This is the middle bone of a robotic finger, thirty a year. It hangs between two forks on 3 mm pins 26 mm apart; the pins are fixed in it and turn in the forks' bushes, whose flanges leave 10.4 mm. On the first axis it carries a cord pulley with a 5.5 mm hexagon bore, turned 30°, which lies from 0.9 mm on one side of the mid-plane to 3.7 mm on the other. The cord gives up to 2.2 Nm, and 20 N may press on the fingertip 31 mm past the second axis. The previous link has a stop shelf 0.38 mm to the palm side of the first axis, reaching to 5.5 mm behind it, on the side away from the pulley. The joint has to stop there 3° past straight.

Pulley and link share 10.2 mm of width, so the hub is split. On one side stands a hexagon for the pulley. On the other a tongue 4.2 mm thick and 9 mm high joins the hub to the body. At 2.2 Nm it sees 2,200 / (4.2 × 9² / 6) = 39 MPa, which 7075-T6 carries easily. I mill the link in four set-ups.

A heel of 7.2 mm radius on the hub meets the shelf. Its flat face passes through the axis, so 0.38 mm of height gives the 3°.

The body is 14 mm wide near the first joint and 10.2 mm toward the second, which leaves 0.1 mm to each bush flange. A window of 10.6 × 7.2 mm saves weight and leaves walls of at least 1.5 mm.

M1.6 set screws from the back of the finger bear on flats on both pins, so the palm side stays smooth.

The model, in CadQuery:

```python
"""Middle link."""

import math
import cadquery as cq

HEXAGON = 5.5
SLIP = 0.04
PIN_D = 3
FLAT_X = 1.2
SET_SCREW_D = 1.6
LINK_START = 8.8
MIDDLE_W, MIDDLE_H, FINGER_SET_Y = 5.1, 4.5, -3
PIP_HUB_R = 5.2
PIP_HEEL = 7.2
PULLEY_HALF = 0.9
PIP_CLOCK = 30


def polar(r, angle):
    return r * math.cos(math.radians(angle)), r * math.sin(math.radians(angle))


def block(x0, y0, z0, x1, y1, z1):
    """A box between two opposite corners."""
    return cq.Workplane("XY", origin=(x0, y0, z0)).box(x1 - x0, y1 - y0, z1 - z0, centered=False)


def pulley_hub(low, high):
    """The tongue, heel and hexagon by which a link hangs in the proximal link's fork."""
    width = MIDDLE_W - PULLEY_HALF
    side = cq.Workplane("XZ", origin=(0, -MIDDLE_W, 0))
    tongue = block(0, -MIDDLE_W, low, LINK_START + 0.5, -PULLEY_HALF, high)
    corner = polar(PIP_HEEL, 198)
    heel = (
        side.polyline([(0, 0), (-PIP_HEEL, 0), corner, polar(PIP_HUB_R, 242)])
        .close()
        .extrude(-width)
        .edges(cq.selectors.NearestToPointSelector((corner[0], -MIDDLE_W + width / 2, corner[1])))
        .fillet(1)
    )
    hexagon = (
        cq.Workplane("XZ", origin=(0, -PULLEY_HALF, 0))
        .transformed(rotate=(0, 0, PIP_CLOCK))
        .polygon(6, (HEXAGON - SLIP) / math.cos(math.radians(30)))
        .extrude(-(MIDDLE_W + PULLEY_HALF))
    )
    return side.circle(PIP_HUB_R).extrude(-width).union(tongue).union(heel).union(hexagon)


length = 26

link = (
    cq.Workplane("XZ")
    .moveTo(LINK_START, MIDDLE_H)
    .lineTo(length, MIDDLE_H)
    .threePointArc((length + MIDDLE_H, 0), (length, -MIDDLE_H))
    .lineTo(LINK_START, -MIDDLE_H)
    .close()
    .extrude(MIDDLE_W, both=True)
)
link = link.union(block(LINK_START, -7, -MIDDLE_H, length - 8.4, 7, MIDDLE_H).edges("|Z").fillet(1))
link = link.cut(block(LINK_START + 1.6, -3.6, -10, length - 5, 3.6, 10).edges("|Z").fillet(2.1))
link = link.union(pulley_hub(-MIDDLE_H, MIDDLE_H))
link = link.cut(cq.Workplane("XZ").pushPoints([(0, 0), (length, 0)]).circle(PIN_D / 2).extrude(20, both=True))

# From the outside of a hub of radius r down to the flat on its pin.
for x, r in ((0, PIP_HUB_R), (length, MIDDLE_H)):
    link = link.cut(cq.Workplane("XY", origin=(x, FINGER_SET_Y, -r)).circle(SET_SCREW_D / 2).extrude(r - FLAT_X))

result = link
```
